Closes the fixed electronics box at the back of a rack drawer, which holds an open mains supply. Origin: middle of the width, rack front face, frame bottom.

- Box pan: rear wall's outer face at y 430, top at z 41.8; shelf at z 18; front lip at y 360, from z 18 to 34.
- Three tongues on the pan, 10 wide and 1 thick, at x 0 and ±158, z 35 to 36, reach forward to y 355.5.
- M3 threads below z 41.8 at (±82, 423) and (±214.5, 394).
- Side walls: inner faces x ±220.6, outer ±222.1, top edges at z 41.8. From y 318 to 356 a lip on each reaches in to x ±217, at z 40.3 to 41.8.
- The drawer comes back to y 348. A cable arm swings below z 18 between x -120 and 200.
- The supply reaches z 37. Fingers must not get in from the front, and the cover must be earthed: M4 stud at (-190, 385).
- The next unit starts at z 44.
- Dry indoor air, no outside load, 3,000 a year.

An earthed guard over a mains supply calls for metal, and 1 mm steel sheet is enough where nothing leans on it. At 3,000 a year it is turret-punched, folded once and powder-coated, with the earth points masked.

The top lies at z 41.8 to 42.8, 4.8 mm over the supply. It is 444.2 mm wide, so it covers the side walls' upper edges. The front wall is 440.2 mm wide and hangs between them with 0.5 mm a side. It overlaps the pan's lip down to z 18, which closes the way for fingers. Right of x -130 it stops there, so the cable arm swings free; left of that it runs down to z 1.

Three slots, 11 x 2 mm, slip over the pan's tongues as the cover is pushed back. They hold the front edge down without screws where the drawer passes. To clear the tongues the cover must stand 3.5 mm further forward, but the side walls' lips leave it only 2 mm, so it goes onto the pan before the side walls and comes off after them. Four countersunk screws hold the top, their heads flush under the next unit. A 4 mm hole takes the earth stud.

CAD program (OpenSCAD, mm):

```openscad
// Box cover.

$fn = 96;

SHEET = 1; // steel gauges and inner bend radius
SIDE_T = 1.5;
BEND = 1;
HEAD_D = 5;
CLEAR_D = 3.6;
HEIGHT = 42.8;
DEPTH = 430;
SIDE_X = 222.1;
INNER_X = SIDE_X - SIDE_T;
SIDE_TOP = HEIGHT - SHEET;
SIDE_LOW = 1;
BOX_Y = 358;
SHELF_Z = 18;
SKIRT_X = -130;
HOOK_X = [-158, 0, 158];
HOOK_Z = 35;
COVER_SCREWS = [[82, 423], [-82, 423], [214.5, 394], [-214.5, 394]];
COVER_BOND_AT = [-190, 385];

eps = 0.01;

function arc(centre, r, from, to, steps = $fn / 4) = [
    for (i = [0 : steps])
        let (a = from + (to - from) * i / steps)
            centre + r * [cos(a), sin(a)]
];

// Extrudes a YZ profile along X, centred on x = 0
module extrude_x(width) {
    rotate([90, 0, 90])
        linear_extrude(height = width, center = true)
            children();
}

// Folded sheet: the top and the skirt
module folded_sheet() {
    bend_at = [BOX_Y + SHEET + BEND, SIDE_TOP - BEND];
    extrude_x(2 * (INNER_X - 0.5))
        polygon(concat(
            [[DEPTH, HEIGHT]],
            arc(bend_at, BEND + SHEET, 90, 180),
            [[BOX_Y, SIDE_LOW], [BOX_Y + SHEET, SIDE_LOW]],
            arc(bend_at, BEND, 180, 90),
            [[DEPTH, SIDE_TOP]]
        ));
}

// The top reaches out over the sides
module top() {
    extrude_x(2 * SIDE_X)
        translate([BOX_Y + 4, SIDE_TOP])
            square([DEPTH - BOX_Y - 4, SHEET]);
}

// Skirt cutout and hook slots
module cutout() {
    translate([SKIRT_X, BOX_Y - eps, 0])
        cube([SIDE_X - SKIRT_X, SHEET + 2 * eps, SHELF_Z]);
}

module hooks() {
    for (x = HOOK_X)
        translate([x, BOX_Y + SHEET / 2, HOOK_Z + 1])
            cube([11, SHEET + 2 * eps, 2], center = true);
}

// Countersunk screw holes and the bonding stud's hole
module hole(d) {
    translate([0, 0, -SHEET - eps])
        cylinder(h = SHEET + 2 * eps, d = d);
}

module csk_hole() {
    hole(CLEAR_D);
    translate([0, 0, -HEAD_D / 2])
        cylinder(h = HEAD_D / 2 + eps, r1 = 0, r2 = HEAD_D / 2 + eps);
}

difference() {
    union() {
        folded_sheet();
        top();
    }
    cutout();
    hooks();
    translate([0, 0, HEIGHT]) {
        for (p = COVER_SCREWS)
            translate(p) csk_hole();
        translate(COVER_BOND_AT) hole(4);
    }
}
```
